Outdoors, a round gas holder of about 29 t with its water stands on a base Ø3,340, and needs a footing on a flat slab. Four guide posts, 120 square, stand round it on a radius of 1,920, one every 90°, with their faces square to the radius; the footing must hold them upright against about 4 kN of wind from the bell. The bell's guide wheels push on them up to 5,420 above the slab, and the tank's rim, to which they are welded, ties them at 3,550. From the holder's axis, an earth cable goes down through the slab at 1,215 / 1,215 in a 40 sleeve. A drain trap, Ø70, hangs at a radius of 2,125, down to 213 above the slab. The yearly need is 20.

The holder presses with 285 kN on 8.8 m², only 0.03 MPa, so the posts decide the shape. I pour a plain concrete disc, Ø4,160 and 260 high.

Each post stands in a pocket 160 square and 200 deep, and is grouted in. That holds it without a foot plate or anchors: the post pivots on the rim, so even all the wind on one post loads its foot with only 4 x 1,870 / 3,290 = 2.3 kN. A close pocket, 121 square, would leave only 0.5 round the post, too little for grout to run in or for a cast pocket to keep; 160 gives the grout 20 all round. The height follows from the pocket: 60 of concrete remains under each post.

The diameter leaves about 80 of concrete outside the pockets. That is the thinnest place round a post, but the bell pushes the post outward above the rim, so its foot presses inward, away from it. The diameter can hardly grow, because the drain trap's side lies at a radius of 2,090, only 10 from the disc.

A 40 hole passes the earth cable straight into its sleeve.

The model, in build123d:

```python
"""Holder plinth."""

from build123d import *

Z = Vector(0, 0, 1)
FLOOR = 400
HOLDER_PLINTH_D, HOLDER_BASE = 4160, 660
EARTH_SLEEVES = {  # where each bond goes down to the site's earth grid
    "stack": (9700, 7910), "stand": (12750, 7910), "negative pole": (11390, 7910), "scrubber": (13730, 3510), "holder": (18175, 3815), "skid": (9000, 3160),
    "purifier": (5900, 2790), "transformer": (1520, 11100), "cabinet": (10420, 9800)}
HOSE_SLEEVES = {  # where a hose goes down to the site's water, drain, nitrogen or vent line
    "oxygen sample": (13860, 5620), "hydrogen sample": (13860, 7200), "blowdown drain": (6740, 1610),
    "seal fill": (10520, 9085), "seal overflow": (10590, 9085), "holder drain": (15258, 1328),
    "packing vent": (8140, 1655), "packing purge": (8030, 2125), "intercooler drain": (8065, 1675), "receiver drain": (9420, 1900), "dryer vent": (4690, 2785)}
LYE_WATER_SLEEVES = {"lye cooler flow": (13890, 5750), "lye cooler return": (13890, 5950)}
SLEEVE_D, WIDE_SLEEVE_D = 40, 90
HOLDER_X = 16960
HOLDER_Y = 2600
POST, POST_R, POST_GROUT, GROUT_GAP = (120, 120, 6), 1920, 200, 20  # GROUT_GAP: all round each post, for the grout to run in
ON_BASE = (Align.CENTER, Align.CENTER, Align.MIN)


def at(origin, z=Z, x=None):
    """The place of a piece whose own z and x axes point along z and x."""
    return Plane(origin=origin, x_dir=x, z_dir=z).location


def boss(start, way, length, d, mode=Mode.ADD):
    with Locations(at(start, way)):
        Cylinder(d / 2, length, align=ON_BASE, mode=mode)


def bore(start, way, length, d):
    boss(start, way, length, d, Mode.SUBTRACT)


def drill(holes, z, depth):
    """Upright holes (x, y, d) from z upward."""
    for x, y, d in holes:
        bore((x, y, z), Z, depth, d)


def cut_sleeves(x0, y0):
    for sleeves, d in ((EARTH_SLEEVES, SLEEVE_D), (HOSE_SLEEVES, SLEEVE_D), (LYE_WATER_SLEEVES, WIDE_SLEEVE_D)):
        drill([(x - x0, y - y0, d) for x, y in sleeves.values()], 0, FLOOR)


with BuildPart() as part:
    Cylinder(HOLDER_PLINTH_D / 2, HOLDER_BASE - FLOOR, align=ON_BASE)
    with Locations((0, 0, HOLDER_BASE - FLOOR - POST_GROUT)), PolarLocations(POST_R, 4):  # the posts are grouted in
        Box(POST[0] + 2 * GROUT_GAP, POST[1] + 2 * GROUT_GAP, POST_GROUT, align=ON_BASE, mode=Mode.SUBTRACT)
    cut_sleeves(HOLDER_X, HOLDER_Y)

result = part.part
```
